Two of these carry the ends of a robot's eyelid axis above a flat deck, 4,000 pieces a year. The axis lies 137.8 mm over the deck, and the lid's pivot face is 128.5 mm from the robot's middle plane, with a 4 mm pin running in a flanged acetal bush of 5.5 mm outside diameter and 0.75 mm flange. The deck offers two M3 screws from below, 143 mm from the middle plane and 10 mm before and behind the axis, and two 3.1 mm locating holes in the same line at 17.5 mm; a link moves beside the stand up to 133.5 mm from the middle plane, the body's cover leaves room out to 150 mm, and a lid held at the middle of its edge loads the pin with up to 108 N up or down and 6 N fore and aft, while the lid runs only 1.5 mm clear of the eyeball.

With 1.5 mm between lid and ball, stiffness matters more than strength. The stand is a 3 mm web in PA6-GF30, set at 135 mm to clear the link, and it widens from 16 mm at the pivot to 44 mm at the foot. Fore and aft, the worst place is 79 mm under the pin, where 6 N on a 3 x 32 mm section gives only 0.9 MPa.

Sideways a plain web would be soft, and the pin's load acts beside it. A rib 9 mm deep and 2.4 mm thick on the outer face makes it about 12 times as stiff at mid-height.

A boss reaches in to 129.5 mm, so that the bush's flange ends 0.25 mm from the lid. The bush's seat is reamed after moulding. The sole is 13 mm wide and at least 4 mm thick, with threaded inserts for the screws. Two moulded pips drop into the deck's holes and set the axis before the screws are tightened.

CAD program (build123d, mm):

```python
"""Lid stand. Drawn with z along the lid's axis, outward from its web's inner face, and y up."""

import math
from build123d import *

HEIGHT, BODY_R = 765, 170
DOME_Z = HEIGHT - BODY_R
OPENING_UP = 42
EYE_OUT = 52
SHEET = 2
DRAFT = 0.6
UPPER_Z = 490
PIP = 3
HUB_X = 128.5
STAND_X = 135
EYE_Z = DOME_Z + EYE_OUT * math.sin(math.radians(OPENING_UP))
STAND_H = EYE_Z - UPPER_Z - SHEET
UP = (Align.CENTER, Align.CENTER, Align.MIN)
SUB = Mode.SUBTRACT


def lean(depth, degrees=DRAFT):
    return depth * math.tan(math.radians(degrees))


def facing(at, way):
    """A place whose z points along way."""
    return Location(Plane(at, z_dir=way))


def outline(*points, plane=Plane.XZ):
    """A closed outline. A point (x, y, r) is reached on an arc, anticlockwise if r is positive."""
    with BuildSketch(plane) as sketch:
        with BuildLine():
            for a, b in zip(points, points[1:] + points[:1]):
                RadiusArc(a[:2], b[:2], -b[2]) if len(b) > 2 else Line(a[:2], b[:2])
        make_face()
    return sketch.sketch


def boss(d, root, tip, at=(0, 0), mode=Mode.ADD, draft=DRAFT):
    """A drafted round boss or core, d across at its tip."""
    radii = (d / 2 + lean(abs(tip - root), draft), d / 2)
    with Locations((*at, min(root, tip))):
        Cone(*(radii if tip > root else radii[::-1]), abs(tip - root), align=UP, mode=mode)


def bore(d, at, way, depth):
    """A hole that enters at a point and runs along way."""
    with Locations(facing(at, way)):
        Cylinder(d / 2, depth, align=UP, mode=SUB)


STAND_FOOT_AT, STAND_PIP_AT = ([(STAND_X + 8, -y), (STAND_X + 8, y)] for y in (10, 17.5))


def pip(at, way):
    with Locations(facing(at, way)):
        boss(PIP - 0.3, 0, SHEET - 0.2, draft=5)


STAND_SOCKETS = [(4, (y, -STAND_H, x - STAND_X), (0, 1, 0), 5) for x, y in STAND_FOOT_AT]
STAND_HOLES = [(5.5, (0, 0, 3), (0, 0, -1), 9)]  # H7, for which the bush is sold oversize
holes = STAND_HOLES

with BuildPart() as stand:
    extrude(outline((-22, -STAND_H), (22, -STAND_H), (8, 0), (-8, 0, 8), plane=Plane.XY), amount=3)
    extrude(outline((-STAND_H, 0), (4 + lean(13) - STAND_H, 0), (4 - STAND_H, 13), (-STAND_H, 13), plane=Plane.YZ), amount=21, both=True)
    with BuildSketch(Plane.XY.offset(3)):
        with Locations((0, -STAND_H / 2 - 3)):
            Rectangle(2.4, STAND_H - 10)
    extrude(amount=9, taper=1)
    for x, y in STAND_PIP_AT:
        pip((y, -STAND_H, x - STAND_X), (0, -1, 0))
    boss(10.5, 0, HUB_X + 1 - STAND_X)
    boss(4.8, -8, 3, mode=SUB)
    for hole in holes + STAND_SOCKETS:
        bore(*hole)

result = stand.part
```
